The two legs of a drone lean outward by 15° and would spread on landing. One level member ties their feet together.

- Datum: its middle. The legs' lower joints each hold a saddle, open downward, for a 20 mm round with 0.3 play. The seats run from 228 to 263.3 on either side.
- M4 bolts cross the saddles level, at ±242.
- It is fitted from below, after both legs are in place.
- Load along it: 97 N from the legs' spread in the hardest landing, or up to 181 N, push or pull, when one side scrapes over the ground.
- Wet grass, soil and spray.
- One for each aircraft, 100 a year.

This member is loaded along its length, and lightly. In a tube 20 × 1 the 181 N gives 3 MPa over 60 mm². Each bolt presses on its two holes with 181 / (2 × 4 × 1) = 23 MPa. As a strut 526 long the tube would buckle only at several thousand newtons. Plain 6061-T6 is therefore enough, and a stronger alloy would gain nothing.

The outside must be 20 to sit in the saddles. The length of 526 leaves 0.3 at each end, so the tube drops in from below between the finished legs without forcing them apart.

It is sawn, then drilled in a jig with two level holes of 4.5 mm at ±242, and anodised against soil and spray.

The model, in OpenSCAD:

```openscad
// Brace.

$fn = 96;

SIDES = [1, -1];
CLEAR_4 = 4.5;
SKID_X = 278;
TUBE_D = 20;
TUBE_WALL = 1;
BRACE_END = 15;
BRACE_BOLT = 36;
eps = 0.01;

// A hole along y that reaches equally far to both sides of at.
module cross_bore(at, d, length) {
    translate(at)
        rotate([90, 0, 0])
            cylinder(d = d, h = length, center = true);
}

// A length of tube along x.
module tube(d, wall, start, end) {
    translate([start, 0, 0])
        rotate([0, 90, 0])
            difference() {
                cylinder(d = d, h = end - start);
                translate([0, 0, -eps])
                    cylinder(d = d - 2 * wall, h = end - start + 2 * eps);
            }
}

difference() {
    tube(TUBE_D, TUBE_WALL, BRACE_END - SKID_X, SKID_X - BRACE_END);
    for (side = SIDES)
        cross_bore([side * (SKID_X - BRACE_BOLT), 0, 0], CLEAR_4, 2 * TUBE_D);
}
```
